- Fixed piston in the middle of a guide rod; a block with a 32 mm bore slides over it, pushed by air at 0.7 MPa from either side.
- Datum: mid-plane of the piston, z along the rod.
- Rod: 15.97 mm diameter; O-ring 13 × 1.5 in a groove at z 0, 13.6 mm in diameter and 2 mm wide; two grooves of 14.4 mm diameter from 6 to 8.5 mm on each side; an air hole starting at z 9.5 that must stay open.
- Bought double-acting seal, 32 × 24 × 3.
- The block's end covers, 28 mm outside with a 21 mm recess 3.5 mm deep, come to 8 mm from the mid-plane, and to 5.5 mm if a stop is missing.
- The block can sit 0.05 mm off centre. The piston must not touch the bore.
- Thrust 422 N each way. 2,000 a year.

The rod has grooves but no thread or shoulder, so the piston carries a thin sleeve on each side, and the sleeves' tips are swaged down into the grooves. This needs no loose parts. It does need an alloy that yields without cracking, hence 6061 in the soft T4 temper, turned from bar.

The sleeves have a 1.5 mm wall and end at 8.5 mm, clear of the air hole. Their tips close to 14.7 mm and bear on a ring of about 30 mm², so 422 N is 14 MPa. Their mouths are turned to 16.9 mm first, which leads the O-ring in.

The head is 10 mm wide, so each face lies at 5 mm, half a millimetre short of the covers' last place. The 19 mm sleeves enter the 21 mm recesses.

At 31.7 mm diameter the head has 0.15 mm of air all round, more than the block's play. The seal sits in a groove 24 mm in diameter and 3.6 mm wide.

The part in FreeCAD (millimetres):

```python
"""Piston. The tips of both sleeves are swaged down by dip, into the rod's grooves. Their mouths lead the gasket in."""

import math
import FreeCAD as App
import Part
from FreeCAD import Vector

LEAD_IN = 0.5
RAMP_ANGLE = 20  # ISO 3601-2 lead-in, at every edge that squeezes a seal on its way in
BORE = 32  # H8; roller burnished, hard anodised and polished to Ra 0.4
ROD_SIZE = 16
SWAGE_AT = 6
SWAGE_W = 2.5
PISTON_D, PISTON_W = BORE - 0.3, 10  # stays off the bore when bushes and covers have taken up their play
SLEEVE_WALL, SLEEVE_DIP, SLEEVE_MOUTH_D = 1.5, 1.1, 16.9
PISTON_GROOVE_D, PISTON_GROOVE_W = 24, 3.6


def half_section(*corners):
    """The (radius, z) outline of a round piece, ready to revolve about Z."""
    points = [Vector(r, 0, z) for r, z in corners]
    return Part.Face(Part.makePolygon(points + points[:1]))


def ramp_length(wide, narrow):
    """Length of a seal's lead-in between two diameters."""
    return (wide - narrow) / 2 / math.tan(math.radians(RAMP_ANGLE))


dip = SLEEVE_DIP

inner, outer, tip = ROD_SIZE / 2, ROD_SIZE / 2 + SLEEVE_WALL, SWAGE_AT + SWAGE_W
ramp = ramp_length(SLEEVE_MOUTH_D, ROD_SIZE)
upper = [
    (PISTON_GROOVE_D / 2, PISTON_GROOVE_W / 2), (PISTON_D / 2, PISTON_GROOVE_W / 2),
    (PISTON_D / 2, PISTON_W / 2 - LEAD_IN), (PISTON_D / 2 - LEAD_IN, PISTON_W / 2),
    (outer, PISTON_W / 2), (outer, SWAGE_AT), (outer - dip, tip),
    (SLEEVE_MOUTH_D / 2 - dip, tip), (inner - dip * (1 - ramp / SWAGE_W), tip - ramp), (inner, SWAGE_AT)]
lower = [(r, -z) for r, z in reversed(upper)]
piston = half_section(*upper, *lower).revolve(Vector(0, 0, 0), Vector(0, 0, 1), 360)

result = piston
Part.show(result)
```
